Dusty air from a sweeper's hopper passes up through a pleated panel filter, and nothing may slip past its edge. Please design the seal between the filter and the steel frame that it stands on.

The filter's rim is 360 by 480 mm. The frame has a window of 330 by 450 mm on the same centre. A lip under the filter, 329 by 449 mm outside, drops into that window and locates it. With the filter pressed down, rim and frame are 7 mm apart all round.

A fan sucks from above, and a vibration motor shakes the filter clean from time to time, so the joint moves a little. The filter comes out for washing; the seal stays behind on the frame. 100 a year.

The joint has to close under light pressure and still let the filter shake, so soft foam suits it better than solid rubber. I cut it as one closed frame, which has no corner joints to leak.

The free thickness follows from the 7 mm gap. Foam of 10 mm is squeezed by 30%, enough to follow an uneven rim and still spring back after each shake.

Outside it matches the filter's rim, 360 by 480. Inside it matches the frame's window, 330 by 450, so the locating lip passes without catching. That leaves a band 15 mm wide, which gives the rim its full landing. The corners have a 4 mm radius outside and 3 mm inside.

It has no holes. It is bonded to the frame, so it stays put when the filter is lifted out.

The part in build123d (millimetres):

```python
"""Filter seal."""

from build123d import *

FOAM_T = 10
FILTER_SIZE = (360, 480, 50)
FILTER_WINDOW = (330, 450)


def outline(points):
    """A polygon; a third number rounds that corner."""
    area = sum(a[0] * b[1] - b[0] * a[1] for a, b in zip(points, [*points[1:], points[0]]))
    with BuildSketch() as sketch:
        Polygon(*[p[:2] for p in (points if area > 0 else points[::-1])], align=None)
        for p in points:
            if len(p) > 2 and p[2]:
                fillet(sketch.vertices().sort_by_distance((*p[:2], 0))[0], p[2])
    return sketch.sketch


def frame(x0, x1, y0, y1, r=0):
    return [(x0, y0, r), (x1, y0, r), (x1, y1, r), (x0, y1, r)]


def plate(points, t, holes=(), windows=()):
    """A flat plate on z = 0, with round holes (x, y, d) and windows."""
    with BuildPart() as part:
        with BuildSketch():
            add(outline(points))
            for window in windows:
                add(outline(window), mode=Mode.SUBTRACT)
            for x, y, d in holes:
                with Locations((x, y)):
                    Circle(d / 2, mode=Mode.SUBTRACT)
        extrude(amount=t)
    return part.part


(x, y, _), (w, l) = FILTER_SIZE, FILTER_WINDOW

result = plate(frame(-x / 2, x / 2, -y / 2, y / 2, 4), FOAM_T, windows=[frame(-w / 2, w / 2, -l / 2, l / 2, 3)])
```
